At the back of a servo motor a cover has to keep coolant spray off the encoder and its circuit board, and carry the signal socket. It fits over a round platform, 77.9 mm across and 5 mm high with an O-ring in its rim, and is held by four M4 screws on a 98 mm circle at 45°. Measured back from the joint face, the 60 mm board ends at 31.6 mm, its plugs at 39.6 mm and a cable loop of 19 mm radius at 49 mm; the socket has an M16 x 1.5 thread 6 mm long under a 22 mm sealing collar, and points up. There is 85 mm of free length behind the joint, the shell warms to about 100 °C, and 6,000 a year are needed.

A thin closed cup with a flange and a thick spot for a thread suits die casting in A380. The cup narrows from 79 to 64 mm over its length, so it leaves the die easily. At the board it is still about 65.6 mm wide inside, which leaves 2.8 mm all round. With a 2.5 mm end wall, a length of 55 mm clears the cable loop by 3.5 mm.

The 2.9 mm side wall can't hold the socket's thread. A flat pad, 37.5 mm above the axis and 42 mm behind the joint, brings the metal to about 6 mm there, and it is faced flat for the collar's seal.

The mouth is bored to 78 mm with a long lead-in, so that it slides over the O-ring without cutting it. The ring will stick after years of heat, so two notches 1.5 mm deep in the flange take a screwdriver.

CAD program (CadQuery, mm):

```python
"""Encoder cover."""

import math

import cadquery as cq

LEAD = 0.5  # lead-in chamfers
STOCK = 0.6  # left on die castings for machining
CLEAR = {3: 3.4, 4: 4.5, 5: 5.5, 6: 7}  # ISO 273 clearance holes
COVER_L = 55
DRAFT = 2
WALL = 5
PLATFORM_D = 78
PLATFORM_L = 5
COVER_FLANGE = 86
COVER_CORNER_R = 12
COVER_FLANGE_T = 7
COVER_PCD = 98
COVER_D, COVER_WALL, COVER_EDGE_R = (79, 64), 2.5, 9
PRY_AT, PRY_W, PRY_DEPTH = (42, 20), 8, 1.5  # two notches for a screwdriver, to lift the cover off its greased O-ring
SOCKET_Z, SOCKET_V, SOCKET_PAD_W = -42, 37.5, 24
SOCKET_COLLAR = (22, 3)


def revolved_bore(points):
    """All that lies between a contour and the axis."""
    return (
        cq.Workplane("XZ")
        .polyline([(0, points[0][1]), *points, (0, points[-1][1])])
        .close()
        .revolve(360, (0, 0, 0), (0, 1, 0))
    )


def encoder_cover_casting():
    mouth_r, end_r = COVER_D[0] / 2, COVER_D[1] / 2
    body = (
        revolved_bore([(mouth_r + 0.8, -COVER_FLANGE_T), (mouth_r, -COVER_FLANGE_T - 0.8), (end_r, -COVER_L)])
        .edges("<Z")
        .fillet(COVER_EDGE_R)
    )
    flange = (
        cq.Workplane(cq.Plane((0, 0, STOCK), (1, 0, 0), (0, 0, -1)))
        .placeSketch(cq.Sketch().rect(COVER_FLANGE, COVER_FLANGE).vertices().fillet(COVER_CORNER_R))
        .extrude(COVER_FLANGE_T + STOCK, taper=DRAFT)
    )

    # Pad for the signal socket: it widens toward the flange and sinks into the cone
    tilt = math.radians(1)
    pad_plane = cq.Plane(
        (0, SOCKET_V + STOCK, SOCKET_Z),
        (0, math.sin(tilt), math.cos(tilt)),
        (0, math.cos(tilt), -math.sin(tilt)),
    )
    half_w = SOCKET_PAD_W / 2
    pad_end = -SOCKET_Z + 6 - half_w
    pad_outline = (
        cq.Sketch()
        .polygon([
            (-half_w, half_w),
            (-half_w, -half_w),
            (pad_end, -half_w - 1),
            (pad_end, half_w + 1),
            (-half_w, half_w),
        ])
        .vertices("<X")
        .fillet(half_w - 1)
    )
    pad = cq.Workplane(pad_plane).placeSketch(pad_outline).extrude(-3 * WALL)

    # The cavity, with a chamfer around its floor
    wall_x, wall_z = mouth_r - COVER_WALL, -PLATFORM_L + 0.2
    floor_x, floor_z = end_r - COVER_WALL, COVER_WALL - COVER_L
    chamfer = COVER_EDGE_R / 2
    share = chamfer / math.hypot(wall_x - floor_x, wall_z - floor_z)
    cavity = revolved_bore([
        (PLATFORM_D / 2 - STOCK + 0.2, STOCK),
        (PLATFORM_D / 2 - STOCK - 0.2, -PLATFORM_L + 0.2),
        (wall_x, wall_z),
        (floor_x + share * (wall_x - floor_x), floor_z + share * (wall_z - floor_z)),
        (floor_x - chamfer, floor_z),
    ])
    return body.union(flange).union(pad).cut(cavity)


COVER_BORE = [(PLATFORM_D / 2 + LEAD, 0), (PLATFORM_D / 2, -1), (PLATFORM_D / 2, -PLATFORM_L - 0.3)]
SOCKET_SEAT = cq.Plane((0, SOCKET_V, SOCKET_Z), (0, 0, 1), (0, 1, 0))

machining = cq.Workplane("XY").box(2 * COVER_FLANGE, 2 * COVER_FLANGE, 10, centered=(True, True, False))
screw_holes = (
    cq.Workplane("XY")
    .polarArray(COVER_PCD / 2, 45, 360, 4)
    .circle(CLEAR[4] / 2)
    .extrude(-2 * COVER_FLANGE_T)
)
pry_x, pry_y = PRY_AT[0] + PRY_W / 2, PRY_AT[1]
pry_notches = (
    cq.Workplane("XY")
    .pushPoints([(pry_x, pry_y), (-pry_x, -pry_y)])
    .slot2D(2 * PRY_W, PRY_W)
    .extrude(-PRY_DEPTH)
)
socket_face = cq.Workplane(SOCKET_SEAT).circle((SOCKET_COLLAR[0] + 1) / 2).extrude(2)
socket_hole = cq.Workplane(SOCKET_SEAT).circle(16 / 2).extrude(-2 * WALL)

cover = (
    encoder_cover_casting()
    .cut(machining)
    .cut(revolved_bore(COVER_BORE))
    .cut(screw_holes)
    .cut(pry_notches)
    .cut(socket_face)
    .cut(socket_hole)
)

result = cover
```
